The top half of a toy puppy's right ear covers a bottom half that carries the ear on the head; the two meet on a flat seam whose rounded outline is about 51 mm from front to rear and 41 across. From the middle of the fold on that seam, the bottom's screw bosses, 4.4 mm across, stand 0.8 past the seam at 30 forward and 4.5 toward the crown, and at 9 forward and 6 toward the crown; they take 2.2 × 8 screws with 4.2 heads from above. A child may pull at this half with 90 N, it is seen and stroked from above, and 100,000 are needed a year.

This is a visible, stroked skin with two screws in it, so I make it a thin domed shell in ABS, 1.5 mm thick and about 7.5 mm high, moulded with the seam as its parting face.

Two posts, 7.2 mm across at the seam, come down from the skin. Each has a socket of 4.6 mm, 0.8 deep, which drops over the other half's boss, so the bosses line up the edges and no lip is needed. Above the socket a floor 1.4 mm thick carries the screw's head, and 6.6 mm of the screw is left for the boss.

If a child pulls at this half alone, the two floors share 90 N, 45 each if the pull lies between them. A pull at the edge loads one more, so this is to be tested.

The heads sit deep in 4.6 mm recesses. Where these break through the skin their mouths are rounded by 0.4 mm, since fingers pass over them.

CAD program (build123d, mm):

```python
"""Right ear top. The origin is the middle of the fold on the seam; X points away from the crown, Y rearward, and the skin faces -Z, so the finished part lies upside down."""

import math
from functools import cache
from build123d import *

LIMB_WALL = 1.5  # legs and ears
DRAFT, BOSS_DRAFT = 1.5, 0.7  # degrees
FIT = 0.2  # play of spigots, sockets and glued seats
LEAD = 0.3  # lead-in chamfers
CLEAR_D = 2.4
RECESS_D = 4.6
RECESS_R = 0.4  # the rounded mouths of the recesses in legs and ears
BOSS_D, WELL_D, WELL_FLOOR, SPIGOT = 4.4, 7.2, 1.4, 0.8  # screw boss, and the well that takes the screw's head
TRUNK = ((-20, 52, 52, 0, 0), (-15, 36.5, 68, 15.5, 15.5), (-4, 31, 76, 23, 23), (9, 28.5, 77, 24, 24), (25, 28, 72.5, 23, 23),
         (44, 27, 75.5, 24.5, 24.5), (58, 30, 72.5, 21, 21), (67, 38, 65, 13, 13), (71, 52, 52, 0, 0))
FRONT_LEG = ((-48.5, -16.5, -16.5, 0, 0), (-45.5, -26, -6, 8.5, 7.5), (-38.5, -27.5, -2, 9.5, 10), (-30.5, -22.5, -0.5, 8, 8.5), (-21.5, -15, 2, 8.5, 6.5),
             (-10.5, -13.5, 8.5, 9.5, 6), (0.5, -12.5, 11, 10, 5.5), (7.5, -9, 6.5, 6.5, 4), (10.5, -2, -2, 0, 0))
REAR_LEG = ((-43.5, 2, 2, 0, 0), (-41, -6.5, 10.5, 7.5, 6.5), (-35.5, -7, 17, 10.5, 9), (-28.5, -3, 17.5, 9.5, 8.5), (-20.5, -1, 14, 8.5, 7),
            (-11.5, -11.5, 14, 8, 6), (-0.5, -15, 13.5, 9, 5.5), (9.5, -10.5, 11.5, 7.5, 4.5), (15, 0, 0, 0, 0))
EAR = ((-42, -3.5, -3.5, 0, 0), (-37.5, -11, 3.5, 4.5, 6), (-28, -18.5, 8, 7, 9), (-14, -23.5, 14, 7.5, 9.5), (-3, -23.5, 17.5, 6, 7.5),
       (4, -21.5, 17, 5, 6.5), (9, -2.5, -2.5, 0, 0))
HEAD = ((77.5, 0, 0, 0, 0, 2.3), (80, -23.5, 23.5, 31.5, 20.5, 2.4), (86, -35.5, 35.5, 45, 28.5, 2.5), (96, -42.5, 42.5, 47.5, 31.5, 2.7),
        (110, -42.5, 42.5, 40, 30.5, 2.8), (125, -40.5, 40.5, 38, 29.5, 2.9), (139, -36.5, 36.5, 34, 26, 2.9), (151, -25, 25, 26.5, 17, 2.8), (159, 0, 0, 0, 0, 2.5))
SNOUT_L, SNOUT_Y, SNOUT_W, SNOUT_UP, SNOUT_DOWN = 13, 111.5, 18.5, 7, 16  # how far it stands out, its level, and how far it spreads
HIND_SPLAY = 9  # degrees by which the rear legs stand outward
SKINS = {"trunk": (TRUNK, 0, 2.35, 0), "face": (HEAD, 0, None, 0), "skull": (HEAD, 1, 2.5, 0),
         "ear top": (EAR, 0, 2.8, 0), "ear bottom": (EAR, 1, 2.5, 0),
         "front outer": (FRONT_LEG, 0, 2.4, 0), "front inner": (FRONT_LEG, 1, 2.4, 0),
         "rear outer": (REAR_LEG, 0, 2.4, -HIND_SPLAY), "rear inner": (REAR_LEG, 1, 2.4, HIND_SPLAY)}
EAR_SCREWS = ((-4.5, -30), (-6, -9))


def tan(degrees):
    return math.tan(math.radians(degrees))


def post(at, start, end, d, draft=BOSS_DRAFT):
    """A round post or hole along Z: d across at start, and wider by its draft toward end."""
    length, base = abs(end - start), Plane((*at, start), z_dir=(0, 0, end - start))
    return Solid.make_cone(d / 2, d / 2 + length * tan(draft), length, base) if draft else Solid.make_cylinder(d / 2, length, base)


def stations(rows, count):
    """Evenly spaced rows on a smooth curve through the given ones, round at both ends."""
    keys = [*rows, *((s, b, a, -one, -other, *rest) for s, a, b, one, other, *rest in rows[-2:0:-1])]
    pairs = list(zip(keys, keys[1:] + keys[:1]))
    steps = [math.sqrt((q[0] - p[0]) ** 2 + ((q[1] - p[1]) ** 2 + (q[2] - p[2]) ** 2) / 2) for p, q in pairs]
    rates = [[(v - u) / h for u, v in zip(p, q)] for (p, q), h in zip(pairs, steps)]
    slopes = list(rates)
    for i in list(range(len(keys))) * 30:
        a, b = steps[i - 1], steps[i]
        slopes[i] = [(3 * (b * r + a * s) - b * m - a * n) / (2 * (a + b)) for r, s, m, n in zip(rates[i - 1], rates[i], slopes[i - 1], slopes[(i + 1) % len(keys)])]
    out = []
    for i in range(count):
        s, k = sum(steps[:len(rows) - 1]) * (i + 0.35) / (count - 0.3), 0
        while s > steps[k]:
            s, k = s - steps[k], k + 1
        t, h = s / steps[k], steps[k]
        out.append([(1 + 2 * t) * (1 - t) ** 2 * a + t * (1 - t) ** 2 * h * p + t * t * (3 - 2 * t) * b + t * t * (t - 1) * h * q
                    for a, b, p, q in zip(*pairs[k], slopes[k], slopes[k + 1])])
    return out


def snout(x, y):
    spread = (x / SNOUT_W) ** 2 + ((y - SNOUT_Y) / (SNOUT_UP if y > SNOUT_Y else SNOUT_DOWN)) ** 2
    return SNOUT_L * math.exp(-spread ** 1.5)


@cache
def net(skin, depth=0):
    """Sections across a half shell, as points that lie depth under its skin. They reach a little past the parting face."""
    rows, half, fullness, lean = SKINS[skin]
    count, across = {"face": (72, 36), "skull": (36, 20)}.get(skin, (40, 18))
    turns = [math.pi * j / across for j in range(across + 1)]
    points = []
    for s, a, b, *sizes in stations(rows, count):
        n, section = fullness or sizes[2], []
        for t in turns:
            r = (abs(math.cos(t)) ** n + math.sin(t) ** n) ** (-1 / n)
            rise = r * math.sin(t)
            u = (a + b) / 2 + (b - a) / 2 * r * math.cos(t) * (1 - tan(DRAFT) * rise)
            z = sizes[half] * rise + s * tan(lean) + (snout(u, s) * rise ** 2 if skin == "face" else 0)
            section.append(Vector(s, u, z) if skin == "trunk" else Vector(u, s, z))
        points.append(section)
    out = []
    for i, section in enumerate(points):
        before, after, moved = points[max(i - 1, 0)], points[min(i + 1, count - 1)], []
        for j, p in enumerate(section):
            normal = (after[j] - before[j]).cross(section[min(j + 1, across)] - section[max(j - 1, 0)]).normalized()
            q = p + normal * (depth if skin == "trunk" else -depth)
            if j in (0, across):
                q = Vector(q.X, q.Y, q.Y * tan(lean))
            moved.append(q - Vector(0, 0, 0.25 * (1 - math.sin(turns[j])) ** 2))
        if i in (0, count - 1):
            x, y = moved[across // 2].X, moved[across // 2].Y
            moved = [Vector(x, q.Y, q.Z) if skin == "trunk" else Vector(q.X, y, q.Z) for q in moved]
        out.append(moved)
    return out


def parting(skin):
    return Plane((0, 0, 0), x_dir=(1, 0, 0), z_dir=(0, -tan(SKINS[skin][3]), 1))


def beyond(plane, reach=400):
    """All that lies under a plane."""
    return Solid.make_box(2 * reach, 2 * reach, reach, Plane(plane.from_local_coords((-reach, -reach, -reach)), plane.x_dir, plane.z_dir))


@cache
def dome(skin, depth=0):
    """The solid under the skin of a half shell, or under the face that lies depth inside it."""
    wires = [Wire([Edge.make_spline(s, parameters=list(range(len(s)))), Edge.make_line(s[-1], s[0])]) for s in net(skin, depth)]
    return Solid.make_loft(wires).cut(beyond(parting(skin)))


@cache
def inside(skin, depth=0.8):
    """All on the inner side of a half shell, up to depth under its skin: bosses and ribs end there."""
    return dome(skin, depth).fuse(beyond(parting(skin)))


def clipped(skin, *solids):
    return [part for solid in solids for part in solid.intersect(inside(skin)).solids()]


def well(at, level, hole=CLEAR_D):
    """The recess for a screw's head and the hole under it, in a boss whose end is at level."""
    return [post(at, level + WELL_FLOOR, level + 50, RECESS_D), post(at, level - 2, level + WELL_FLOOR, hole, 0)]


def recess_rims(part, *places):
    """The edges in which those recesses break through a curved skin."""
    return part.edges().filter_by(GeomType.BSPLINE).filter_by(lambda edge: any(math.dist(tuple(edge.position_at(0.5))[:2], at) < RECESS_D / 2 + LEAD for at in places))


@cache
def ear_top():
    with BuildPart() as shell:
        add(dome("ear top"))
        add(dome("ear top", LIMB_WALL), mode=Mode.SUBTRACT)
        add(clipped("ear top", *(post(at, 0, 15, WELL_D) for at in EAR_SCREWS)))
        add([cut for at in EAR_SCREWS for cut in (*well(at, SPIGOT), post(at, SPIGOT, -1, BOSS_D + FIT))], mode=Mode.SUBTRACT)
        fillet(recess_rims(shell, *EAR_SCREWS), RECESS_R)
    return shell.part


part = ear_top()

result = part.mirror(Plane.XY)
```
